Fingers must not get in from the near side of a clamping fixture while a part is being pushed against its stops. We need a guard there. Measure x along the fixture and z up from its plate. The part lies from x -50 to 145, with its top at z 120. From x 105 on, the body of a clamp already closes the side. A pusher closes on the part's free end from x -65, and the clamp's jaw closes on its near face at x 120 to 150; each starts 15 mm off the part. A post stands at x 55 to 85, its outer face flush with the plate's edge, with M6 threads at x 70, z 72 and 102. That post is the only support. Tool heads come down to z 125 above the fixture. Someone may lean on the guard with 100 N. Dry indoor use, 20 a year.

The open stretch runs from the part's free end to the clamp, so the guard spans x -62 to 98. It overlaps the part's end by 12 mm and leaves 7 mm to the clamp. It starts level with the plate and ends at z 117, 8 mm below the tool heads.

With 15 mm gaps at the pusher and the jaw, the guard alone does not keep fingers out: a hand can reach round the free end or over the top into them, and the pusher's gap begins 3 mm beyond the guard. So the designer of the pusher and the jaw is asked to make each reach 11 mm further toward the part. They then open only 15 - 11 = 4 mm, too little for a finger but enough to lower the part in, and the pusher starts at x -54, 8 mm inside the guard's end. Their rams stop 11 mm sooner, so the switches that report the clamps shut are to be set back to match. Until all this is done, the clamps must not be put to use.

A flat plate is enough, laser cut from 6 mm aluminium with 4 mm corners and two 6.6 mm holes for the post. Thickness comes from the overhang, since everything hangs from one post. The free end is 117 mm from the post's edge, so 100 N there gives 11.7 N m. On a 117 x 6 mm section that is 17 MPa, and the end moves about 0.4 mm. At 3 mm thick it would move eight times as far, about 3 mm, and feel loose.

The part in CadQuery (millimetres):

```python
"""Side guard."""

import cadquery as cq

CLEAR = {3: 3.4, 4: 4.5, 5: 5.5, 6: 6.6, 8: 9, 10: 11, 12: 13.5, 16: 17.5}
PLATE = 6  # thickness of the guard
GUARD_X = (-62, 98)
GUARD_H = 117
GUARD_POST_X = 70
GUARD_SCREWS_Z = (72, 102)

GUARD_PLATE_SCREWS = [(GUARD_POST_X, z) for z in GUARD_SCREWS_Z]

plate = (
    cq.Workplane("XZ")
    .moveTo(sum(GUARD_X) / 2, GUARD_H / 2)
    .rect(GUARD_X[1] - GUARD_X[0], GUARD_H)
    .extrude(PLATE)
    .edges("|Y")
    .fillet(4)
)
screws = (
    cq.Workplane("XZ")
    .pushPoints(GUARD_PLATE_SCREWS)
    .circle(CLEAR[6] / 2)
    .extrude(PLATE)
)

result = plate.cut(screws)
```
